An eight-tool magazine, built 300 times a year, needs a frame between its slide and the machine's bracket, amid coolant mist and chips. With x right, y forward of the bracket and z up from the centre of its bolts, it meets four M12 bolts (x ±150, z ±70), two 380 mm rails (x 2, y 49, z ±70, M5 every 60 mm), a 16 mm cylinder bracket (x 63, y 18, M6 at z ±38) and, in its left edge, an M10 stop (y 37, z 24). The rails carry about 42 kg, 118 mm ahead, the bracket 563 N, and the stop and the bracket, which holds a second stop, an estimated 5 kN in a blow; hood panels lie at x -196.5 and 200.5, its roof at z 161.5 under M8 lifting eyes (x -158 and 50), a door cam on M6 screws at z -119, a cable tray at y 47 and a service plate at y 5. Two 8 mm dowels (x ±150, z 0) locate it on the machine's bracket. Its wall also holds two M16 sockets, for motor (x -83, z 118) and encoder (x -113, z 125.5), an M6 earth screw (x -30, z 120) and two M4 cable clips (x 22 and 132, z 121).

The frame must keep two rails parallel and pass their load to four bolts. I cast it in sand from A356, relieve it, mill the seats and paint it with seats, pads, dowel holes, threads and earth boss masked. Cut from solid, the blank of 396 x 280.5 x 52 mm would weigh 15.6 kg, and 300 a year suit a sand pattern better than a die-casting tool.

A 10 mm wall with two 28 mm ribs puts the metal behind the rails. The slide's 42 x 9.81 x 0.118 = 49 N m becomes about 350 N of push and pull across the 140 mm between them. The M12 threads, 24 mm deep, enter these ribs from behind, because wall and mounting pad together are only 17 mm thick. A 3 mm shoulder under the lower rail sets its line.

The cylinder bracket stands in a slot 16.1 mm wide, whose sides take the thrust. Its screws clamp it and keep it from tipping, which a blow on the back stop has yet to test. The strip along the bottom is 20 mm thick, to hold the cam's M6 threads in its edge.

The part in FreeCAD (millimetres):

```python
"""Frame. The brief's datum lies at (8, 167, 292) here, and y runs to the rear."""

import math
import FreeCAD as App
import Part
from FreeCAD import Vector

STROKE = 200
SHEET, STOUT_SHEET = 1.5, 2  # covers; door top and brackets
HOOD_L, HOOD_D, HOOD_H = 400, 324, 282
HOOD_LEFT, HOOD_LOW = -190, 173
HOOD_RIGHT, HOOD_TOP, BACK = HOOD_LEFT + HOOD_L, HOOD_LOW + HOOD_H, HOOD_D / 2
HOOD_PLAY = 1
EYE_XS, EYE_Y = (-150, 58), 151
LEVER_R = 128
LEVER_ANGLE = 86
ROLLER = (6, 19, 6, 10.2)  # sealed 626: bore, outside, width, inner ring
CAM_SCREW_STEPS, CAM_SCREW_Y = (15, 60, 105), 150  # from its striking edge
FRAME_LEFT, FRAME_RIGHT, FRAME_TOP = HOOD_LEFT + SHEET, HOOD_RIGHT - SHEET - HOOD_PLAY, HOOD_TOP - SHEET
FRAME_FACE, FRAME_SILL, FRAME_FLOOR, FRAME_BACK = 120, 140, 150, 160  # y of the rim, the lower strip and both sides of the wall
FRAME_RIM, FRAME_HEAD, FRAME_RIB = 16, 18, 28  # left rim, top rim, rail ribs
DRAFT, CAST_R, CAST_STOCK = 2, 4, 3  # pockets, fillets and machining stock of the castings
PAD_XS, PAD_W, PAD_L, PAD_H = (-142, 158), 44, 190, 5  # mounting pads, each with two M12 and a dowel hole 8 H7
LAND_ZS, SOCKET_BOSS, SOCKET_SPOT = (252, 441), 30, (25, 2)  # land for the service plate; boss behind the sockets and spot face under them
EARTH_X, EARTH_Z, EARTH_BOSS = -22, 412, 22  # bare boss for the host's bonding lead, M6
RELIEF_W, RELIEF_R, SEAT_R = 34, 6, 5.5  # milled room for the rod joint and the stop's nut; corners of the bracket's seat
HOOD_SCREW_Y = 148
RAIL_W = 20
RAIL_PITCH = 60
RAIL_HOLES = 7
RAIL_X, RAIL_Y, RAIL_ZS = 10, 118, (222, 362)  # middle, seat, heights
RAIL_SEAT_W, RAIL_SHOULDER = RAIL_W + 2, 3  # raised seats; datum edge under the lower rail
CYLINDER_X, CYLINDER_Y, CYLINDER_Z = 79, 122, 283  # middle of its front face
BRACKET_T = 16
BRACKET_FOOT = 27
BRACKET_DOWN = 37
BRACKET_UP = 55
BRACKET_SCREW_UPS, BRACKET_SINK, BRACKET_PLAY = (-29, 47), 2, 0.1
STOP_BACK, STOP_UP = 8, 33  # stop screws from the cylinder's axis
STOP_SEAT_X = -176  # spot face under the forward stop's nut
LUG_X = 30
JOINT_D = 24
JOINT_FLANGE = 5
CHAIN_OUT = (19, 41)
TRAY_Z = 393
CHAIN_LIFT = 2
TRAY_SCREW_XS = (10, 100, 190)
CHAIN_Z = TRAY_Z + STOUT_SHEET + CHAIN_LIFT + CHAIN_OUT[1] / 2
CLAMP_UP = -1
CLAMP_GROOVES = ((-6.5, 6.2), (1, 5.4), (7.5, 4.3))  # height and diameter: motor, encoder and home cables
SOCKET_XS, SOCKET_HOLE = (-75, -105), 16.25  # motor and encoder sockets in the frame's wall
CLIP_XS = (30, 140)  # P-clips of the home cable on the frame
CLIP_REACH = 11
SERVICE_LAP = 21
SERVICE_SCREW_ZS = (265, 325, 395, 425)
SERVICE_SCREW_X = FRAME_RIGHT - SERVICE_LAP / 2
PITCH = {3: 0.5, 4: 0.7, 5: 0.8, 6: 1, 8: 1.25, 10: 1.5, 12: 1.75}
CORE = {4: 3.3, 5: 4.2, 6: 5, 8: 6.8, 10: 8.5, 12: 10.2}
CLEAR = {3: 3.4, 4: 4.5, 5: 5.5, 6: 6.6, 8: 9}
SINK_D = 11  # counterbore for M5 and M6 cap screws
LEFT = Vector(-1, 0, 0)
RIGHT = Vector(1, 0, 0)
FRONT = Vector(0, -1, 0)
REAR = Vector(0, 1, 0)
BELOW = Vector(0, 0, -1)
ABOVE = Vector(0, 0, 1)


def polar(r, angle):
    return r * math.cos(math.radians(angle)), r * math.sin(math.radians(angle))


def pair(span):
    return -span / 2, span / 2


def block(xs, ys, zs):
    return Part.makeBox(xs[1] - xs[0], ys[1] - ys[0], zs[1] - zs[0], Vector(xs[0], ys[0], zs[0]))


def corners(xs, zs, r):
    """Centres of the round corners of a rectangle between its edges."""
    left, right, low, high = xs[0] + r, xs[1] - r, zs[0] + r, zs[1] - r
    return [(left, low), (right, low), (right, high), (left, high)]


def outline(centres, r, y):
    """A wire square to y that runs round the centres at the distance r."""
    def spot(centre, angle):
        return Vector(centre[0] + r * math.cos(angle), y, centre[1] + r * math.sin(angle))

    ways = [math.atan2(b[1] - a[1], b[0] - a[0]) for a, b in zip(centres, centres[1:] + centres[:1])]
    edges = []
    for k, centre in enumerate(centres):
        start = ways[k - 1] - math.pi / 2
        turn = (ways[k] - ways[k - 1]) % (2 * math.pi)
        edges.append(Part.LineSegment(spot(centres[k - 1], start), spot(centre, start)).toShape())
        edges.append(Part.Arc(spot(centre, start), spot(centre, start + turn / 2), spot(centre, start + turn)).toShape())
    return Part.Wire(edges)


def drafted(centres, r, start, end, taper):
    """A solid along y that narrows from start to end."""
    inset = abs(end - start) * math.tan(math.radians(taper))
    return Part.makeLoft([outline(centres, r, start), outline(centres, r - inset, end)], True, True)


def milled(xs, zs, r, floor, front):
    """Room with round corners from the floor to the front."""
    return Part.Face(outline(corners(xs, zs, r), r, floor)).extrude(Vector(0, front - floor, 0))


def drilled(point, way, d, depth):
    """A hole from the point into the face that looks the given way."""
    return Part.makeCylinder(d / 2, depth, Vector(*point), way * -1)


def tapped(point, way, d, depth):
    """A blind thread; the tap drill goes three pitches deeper."""
    return [drilled(point, way, d, depth), drilled(point, way, CORE[d], depth + 3 * PITCH[d])]


RAIL_SCREWS = [(RAIL_X + RAIL_PITCH * (k - RAIL_HOLES // 2), z) for z in RAIL_ZS for k in range(RAIL_HOLES)]
RIM_Z, PAD_Z = FRAME_TOP - FRAME_HEAD / 2, sum(RAIL_ZS) / 2
LEFT_SCREW_ZS, RIGHT_SCREW_ZS = (*RAIL_ZS, RIM_Z), (HOOD_LOW + 17, RAIL_ZS[0])
STOP_Y, STOP_Z = CYLINDER_Y + STOP_BACK, CYLINDER_Z + STOP_UP
SEAT_X, SEAT_Y, SEAT_ZS = CYLINDER_X - BRACKET_T / 2, CYLINDER_Y + BRACKET_FOOT, (CYLINDER_Z - BRACKET_DOWN - SEAT_R, CYLINDER_Z + BRACKET_UP + SEAT_R)
SEAT_XS = [SEAT_X + x for x in pair(BRACKET_T + BRACKET_PLAY)]
RELIEFS = [(STOP_SEAT_X, STOP_Y + 12, STOP_Z), (LUG_X - JOINT_FLANGE - STROKE - 3, CYLINDER_Y + JOINT_D / 2 + 2, CYLINDER_Z)]  # wall, floor and middle
ROLLER_AT = polar(LEVER_R, LEVER_ANGLE)
CAM_X = math.floor(ROLLER_AT[0] - ROLLER[1] / 2)
CABLE_ZS = [CHAIN_Z + CLAMP_UP + up for up, d in CLAMP_GROOVES]
CLIP_SCREW_Z = CABLE_ZS[2] - CLIP_REACH
SOCKETS, SOCKET_Y = list(zip(SOCKET_XS, CABLE_ZS)), FRAME_FLOOR + SOCKET_SPOT[1]


def frame_pocket(xs, zs, front, floor):
    """A drafted pocket with a filleted floor, open to the front."""
    r = 3 * CAST_R
    pocket = drafted(corners(xs, zs, r), r, front, floor, DRAFT)
    bottom = max(pocket.Faces, key=lambda f: f.CenterOfMass.y)
    return pocket.makeFillet(CAST_R, bottom.Edges)


def frame_casting():
    """A ribbed tray with stock on its front, its edges and its pads; the mould parts at its back."""
    front, inside, beyond, (low, high) = RAIL_Y - RAIL_SHOULDER - CAST_STOCK, FRAME_LEFT + FRAME_RIM, FRAME_RIGHT + 30, RAIL_ZS
    edge = CAST_STOCK + 1
    tray = corners((FRAME_LEFT - edge, FRAME_RIGHT + edge), (HOOD_LOW - edge, FRAME_TOP + edge), CAST_R)
    casting = drafted(tray, CAST_R, FRAME_BACK, front, DRAFT / 2)
    casting = casting.cut(frame_pocket((inside, beyond), (high + FRAME_RIB / 2, FRAME_TOP - FRAME_HEAD), front, FRAME_FLOOR))
    casting = casting.cut(frame_pocket((inside, beyond), (low + FRAME_RIB / 2, high - FRAME_RIB / 2), front, FRAME_FLOOR))
    casting = casting.cut(frame_pocket((FRAME_LEFT - 30, beyond), (HOOD_LOW - 30, low - FRAME_RIB / 2), front, FRAME_SILL))

    # carries the cylinder's bracket
    rise = FRAME_FLOOR - SEAT_Y + 2
    profile = [
        (-2 * BRACKET_T, FRAME_BACK),
        (-2 * BRACKET_T, FRAME_FLOOR),
        (-BRACKET_T, FRAME_FLOOR),
        (-BRACKET_T + rise, FRAME_FLOOR - rise),
        (BRACKET_T - rise, FRAME_FLOOR - rise),
        (BRACKET_T, FRAME_FLOOR),
        (2 * BRACKET_T, FRAME_FLOOR),
        (2 * BRACKET_T, FRAME_BACK),
    ]
    points = [Vector(SEAT_X + x, y, low) for x, y in profile]
    ridge = Part.Face(Part.makePolygon(points + points[:1])).extrude(Vector(0, 0, high - low))
    feet = [
        e for e in ridge.Edges
        if abs(abs(e.CenterOfMass.x - SEAT_X) - BRACKET_T) < 0.01 and abs(e.CenterOfMass.y - FRAME_FLOOR) < 0.01
    ]
    ridge = ridge.makeFillet(CAST_R, feet)

    # mounting pads
    pads = []
    for x in PAD_XS:
        centres = corners((x - PAD_W / 2, x + PAD_W / 2), (PAD_Z - PAD_L / 2, PAD_Z + PAD_L / 2), 10)
        pads.append(drafted(centres, 10, FRAME_BACK, BACK + PAD_H + CAST_STOCK, 10))

    # land for the service plate, bosses for the sockets and the earth screw
    top = BACK + CAST_STOCK
    land = drafted(corners((FRAME_RIGHT - SERVICE_LAP, FRAME_RIGHT), LAND_ZS, 6), 6, FRAME_BACK, top, 10)
    socket_boss = drafted(SOCKETS, SOCKET_BOSS / 2, FRAME_BACK, top, 10)
    height = top - FRAME_BACK
    earth_boss = Part.makeCone(
        EARTH_BOSS / 2, EARTH_BOSS / 2 - height * math.tan(math.radians(10)), height,
        Vector(EARTH_X, FRAME_BACK, EARTH_Z), REAR)

    casting = casting.fuse([ridge, *pads, land, socket_boss, earth_boss]).removeSplitter()
    wall = max(casting.Faces, key=lambda f: f.Area)
    roots = [e for wire in wall.Wires if not wire.isSame(wall.OuterWire) for e in wire.Edges]
    return casting.makeFillet(CAST_R - 1, roots)


front, span, (low, high) = RAIL_Y - RAIL_SHOULDER, (FRAME_LEFT, FRAME_RIGHT), RAIL_ZS

# milled faces: edges, pads and shoulder; land and bosses; rim; rail seats; bracket seat; reliefs
frame = frame_casting().common(block(span, (front, BACK + PAD_H), (HOOD_LOW, FRAME_TOP)))
cuts = [
    block((FRAME_RIGHT - SERVICE_LAP - 2, FRAME_RIGHT), (BACK, BACK + PAD_H), (HOOD_LOW, FRAME_TOP)),
    block(span, (BACK, BACK + PAD_H), (PAD_Z + PAD_L / 2 + CAST_R, FRAME_TOP)),
]
for zs in ((low + RAIL_SEAT_W / 2, high - RAIL_SEAT_W / 2), (high + RAIL_SEAT_W / 2, FRAME_TOP)):
    cuts.append(block(span, (front, FRAME_FACE), zs))
cuts.append(block(span, (front, RAIL_Y), (low - RAIL_W / 2, FRAME_TOP)))
cuts.append(milled(SEAT_XS, SEAT_ZS, SEAT_R, SEAT_Y, front))
for x, y, z in RELIEFS:
    cuts.append(milled((x, x + RELIEF_W), (z - RELIEF_W / 2, z + RELIEF_W / 2), RELIEF_R, y, front))
for tool in cuts:
    frame = frame.cut(tool)
frame = frame.removeSplitter()

holes = []
# from the front: rails, chain tray, sockets
for x, z in RAIL_SCREWS:
    holes += tapped((x, RAIL_Y, z), FRONT, 5, 13)
for x in TRAY_SCREW_XS:
    holes += tapped((x, FRAME_FACE, RIM_Z), FRONT, 5, 12)
for x, z in SOCKETS:
    holes.append(drilled((x, FRAME_SILL, z), FRONT, SOCKET_SPOT[0], SOCKET_Y - FRAME_SILL))
    holes.append(drilled((x, FRAME_SILL, z), FRONT, SOCKET_HOLE, BACK - FRAME_SILL))
# in the edges: hood, door cam, eyes, forward stop
for z in LEFT_SCREW_ZS:
    holes += tapped((FRAME_LEFT, HOOD_SCREW_Y, z), LEFT, 5, 12)
for z in RIGHT_SCREW_ZS:
    holes += tapped((FRAME_RIGHT, HOOD_SCREW_Y, z), RIGHT, 5, 12)
for step in CAM_SCREW_STEPS:
    holes += tapped((CAM_X - step, CAM_SCREW_Y, HOOD_LOW), BELOW, 6, 13)
for x in EYE_XS:
    holes += tapped((x, EYE_Y, FRAME_TOP), ABOVE, 8, 14)
holes.append(drilled((FRAME_LEFT, STOP_Y, STOP_Z), LEFT, 10, FRAME_RIM))  # M10
# from behind: the host's bolts and dowels, earth screw, service plate, cable clips, bracket
for x in PAD_XS:
    for z in RAIL_ZS:
        holes += tapped((x, BACK + PAD_H, z), REAR, 12, 24)
    holes.append(drilled((x, BACK + PAD_H, PAD_Z), REAR, 8, BACK + PAD_H - FRAME_FLOOR))
holes.append(drilled((EARTH_X, BACK, EARTH_Z), REAR, 6, BACK - FRAME_FLOOR))  # M6
for z in SERVICE_SCREW_ZS:
    holes.append(drilled((SERVICE_SCREW_X, BACK, z), REAR, 5, BACK - FRAME_FLOOR))  # M5
for x in CLIP_XS:
    holes.append(drilled((x, FRAME_BACK, CLIP_SCREW_Z), REAR, 4, FRAME_BACK - FRAME_FLOOR))  # M4
for up in BRACKET_SCREW_UPS:
    holes.append(drilled((SEAT_X, FRAME_BACK, CYLINDER_Z + up), REAR, CLEAR[6], FRAME_BACK - SEAT_Y))
    holes.append(drilled((SEAT_X, FRAME_BACK, CYLINDER_Z + up), REAR, SINK_D, BRACKET_SINK))

result = frame.cut(holes).removeSplitter()
Part.show(result)
```
